- Sits between two stacked circuit boards in a small quadcopter, holds the upper one and softens motor vibration for its motion sensor.
- Datum: common centre of both boards.
- Upper board: 36 mm square with 4 mm chamfers, 1 mm thick. With what it carries it weighs up to 10 g.
- Lower board: 44 mm square. Wires up to 2.5 mm thick are soldered on top of it, ending 19.7 mm from the centre on all four sides.
- Gap between the boards: 3 mm at most.
- Shock: 50 g in a hard landing.
- Dry use; 20 a year.

Self-adhesive foam holds the board and damps it in one piece, without screws that would pass vibration straight to the sensor. It is cut from sheet.

The pad is 28 mm square, with 1 mm corner radii so the corners don't lift. It ends 4 mm inside the upper board's edge and 5.7 mm short of the lower board's wire ends, which keeps it away from the soldering.

At 50 g, a 10 g board pulls with 5 N. Over some 780 mm² of adhesive that is only 0.006 MPa, so the smaller area is ample.

A thickness of 2 mm fits the 3 mm gap and gives the foam some depth to work in. How well it calms the sensor has to be tested with the motors running.

The part in CadQuery (millimetres):

```python
"""Controller pad."""

import cadquery as cq

TAPE = 2
TAPE_R = 1
FC_PAD_W = 28
w = FC_PAD_W
length = FC_PAD_W
t = TAPE

foam = (
    cq.Workplane("XY")
    .rect(w, length)
    .extrude(t)
    .edges("|Z")
    .fillet(TAPE_R)
)

result = foam
```
